Liquid creeping along a motor's output shaft should be thrown off before it reaches the front bearing's rubbing seal. One part turning with the shaft has to do this.

- Shaft: 14 h6, with a small shoulder. Distances run forward from the shoulder.
- The bearing's inner ring is flush with the shoulder and reaches to 21.4 diameter. Its fixed seal starts at 22 and must not be touched.
- A fixed recess surrounds the place: 25 diameter, 2 deep. A coupling may stand right in front of it.
- Speed up to 6,000 rpm in both directions.
- Water, coolant and oil; 105 °C.
- It must stay put without service for the motor's life.
- 20,000 a year.

A flat ring does the job in a recess only 2 deep. It is blanked from 1 mm stainless 304, which needs no coating against coolant, and leaves 1 mm free in front.

The outside is 20. That stays within the bearing's inner ring, so the slinger can rest against the ring and never touch the seal. It also leaves 2.5 to the recess wall, so thrown liquid has room to drain. At 6,000 rpm the rim's acceleration is 628² x 0.01 = 3,900 m/s², about 400 g.

The bore is ground to 13.96 H6. On a 14 h6 shaft that gives 0.018 to 0.04 of interference and needs no screw or glue. The upper end is a strain of 0.04 / 14 = 0.29 %, more than annealed 304 takes elastically, so the bore yields slightly and still grips.

The part in FreeCAD (millimetres):

```python
"""Slinger."""

import FreeCAD as App
import Part
from FreeCAD import Vector

SHAFT_D = 14
SLINGER_D = 20
SLINGER_BORE = SHAFT_D - 0.04
SLINGER_T = 1

outside = Part.makeCylinder(SLINGER_D / 2, SLINGER_T)
inside = Part.makeCylinder(SLINGER_BORE / 2, SLINGER_T + 2, Vector(0, 0, -1))

result = outside.cut(inside)
Part.show(result)
```
